When a firestop collar is set to another width, this strip moves with the outer rail and slides over a fixed strip on the inner channel, so that the ring of char-forming material has no gap. From the collar's end face (x) and the rail's centre line (y), the rail ends at x=273.5 mm, an end strip stands at x=9.5, the fixed strip's face lies 8 mm under the rail's web, and the rail's returned edges leave a 67.5 mm wide throat through which this piece must be fitted. It is carried on a pad around an M3 stud at x=46, y=0; a second M3 stud, fixed to the channel, travels along y=0 from x=96 to x=262, and both take 22 mm washers. Char needed is 0.85 litres, air is up to 54 °C, and 4,000 are used yearly.

A width of 67 mm lets the strip drop through the 67.5 mm throat after the rail is on. It runs from x=10 to the rail's end, 263.5 mm in all, and leaves 0.5 mm at the end strip.

The moving stud decides the main feature: an 8 mm slot with 166 mm between its end centres. It leaves 29.5 mm of rubber on each side and 7.4 mm at the end. The 22 mm washer spans the slot with 7 mm on either side, so it retains the strip at every width.

I use 6 mm graphite-filled CR rubber sheet, cut with a steel-rule die. Its 97 cm³ would give 0.97 litres at tenfold swelling, to be tested. The sheet carries no adhesive, because this face has to slide. The glue goes only on the pad.

The part in FreeCAD (millimetres):

```python
"""Rail lining. Its end traps the other half's end lining. The channel's inner stud runs in its slot."""

import FreeCAD as App
import Part
from FreeCAD import Vector

DEPTH = 81.5
SIZE_STEP = 50.8  # the same steel is set for 12, 14, 16 and 18 in trays
T = 1.5
PLAY = 0.5
RAIL_END = 273.5
RETURN = 7  # returned lip edges, which guide the channel
SLOT_L = 171
SCREW_D = 5
SLIDE_X = 160.5
WIDEN = 2 * SIZE_STEP  # the slot covers the body widths 362, 413, 464 and 515
NARROW = SLOT_L - SCREW_D - WIDEN
SLOT_X = SLIDE_X + (WIDEN - NARROW) / 2
LINING_T = 6
LINING_HOLE = 8
END_LINING_T = LINING_T + T + PLAY
THROAT = DEPTH - 2 * RETURN
RAIL_LINING_W, LINING_X = THROAT - PLAY, T + END_LINING_T
PACKER_X = 46

x0 = LINING_X + PLAY
plate = Part.makeBox(RAIL_END - x0, RAIL_LINING_W, LINING_T, Vector(x0, -RAIL_LINING_W / 2, 0))

hole = Part.makeCylinder(LINING_HOLE / 2, LINING_T, Vector(PACKER_X, 0, 0))

r = LINING_HOLE / 2
x1 = SLOT_X - (NARROW + WIDEN) / 2
x2 = SLOT_X + (NARROW + WIDEN) / 2
outline = Part.Wire([
    Part.LineSegment(Vector(x1, -r, 0), Vector(x2, -r, 0)).toShape(),
    Part.Arc(Vector(x2, -r, 0), Vector(x2 + r, 0, 0), Vector(x2, r, 0)).toShape(),
    Part.LineSegment(Vector(x2, r, 0), Vector(x1, r, 0)).toShape(),
    Part.Arc(Vector(x1, r, 0), Vector(x1 - r, 0, 0), Vector(x1, -r, 0)).toShape(),
])
slot = Part.Face(outline).extrude(Vector(0, 0, LINING_T))

result = plate.cut(hole).cut(slot)
Part.show(result)
```
